- Upper or lower half of the fork by which one syringe plunger pulls both links of a gripper. Datum: midway between the link pins, x toward the jaws.
- Link pins: M3 screws at y = ±5.5. The links between the two halves are 10 mm wide with round ends, and they splay as the jaws move.
- The plunger's rod end is a 2.5 mm plate with its face at x = -11 and a slot 5.2 x 2.6 mm.
- The fork slides between two rails 24.6 mm apart.
- The plunger pulls with up to 10 N and pushes with up to 20 N, shared by both pins.
- Wet hands, indoor air. 10,000 a year.

Both links hang on one plunger, so each half carries both pins and keeps them at a fixed distance. The shape is a 15 x 19 mm rectangle with R1 corners, laser-cut from 2.5 mm plywood.

At 19 mm it leaves 2.8 mm to the rail on each side. The holes are 3.2 mm, with 2.4 mm of wood to the front and side edges. That is little, but each hole sees at most 10 N along the plunger's axis.

The back edge seats on the rod end on both sides of the tab, which keeps the fork square. One tab, 5 mm wide and 2.5 mm deep, goes into the slot, with 0.4 mm chamfers to start it.

The model, in CadQuery:

```python
"""Yoke plate. One half of the fork on the gripper's rod end; the origin lies between the two link pins."""

import cadquery as cq

T = 2.5  # basswood model plywood, sanded; set to each batch as measured (2.3 to 2.7), and every slot and stack follows
PIVOT_HOLE = 3.2  # clears an M3 screw, on which the link turns
SMALL_TAB = 5
LEAD_IN = 0.4  # on the corners of each tab
EYE_L = 11
YOKE_W, YOKE_L, YOKE_R, YOKE_PITCH = 19, 15, 1, 11

tab = (
    cq.Workplane("XY")
    .center(-EYE_L - T / 2, 0)
    .rect(T, SMALL_TAB)
    .extrude(T)
    .edges("|Z")
    .edges("<X")
    .chamfer(LEAD_IN)
)

plate = (
    cq.Workplane("XY")
    .center(YOKE_L / 2 - EYE_L, 0)
    .rect(YOKE_L, YOKE_W)
    .extrude(T)
    .edges("|Z")
    .fillet(YOKE_R)
    .union(tab)
    .faces(">Z")
    .workplane(origin=(0, 0, T))
    .pushPoints([(0, -YOKE_PITCH / 2), (0, YOKE_PITCH / 2)])
    .hole(PIVOT_HOLE)
)

result = plate
```
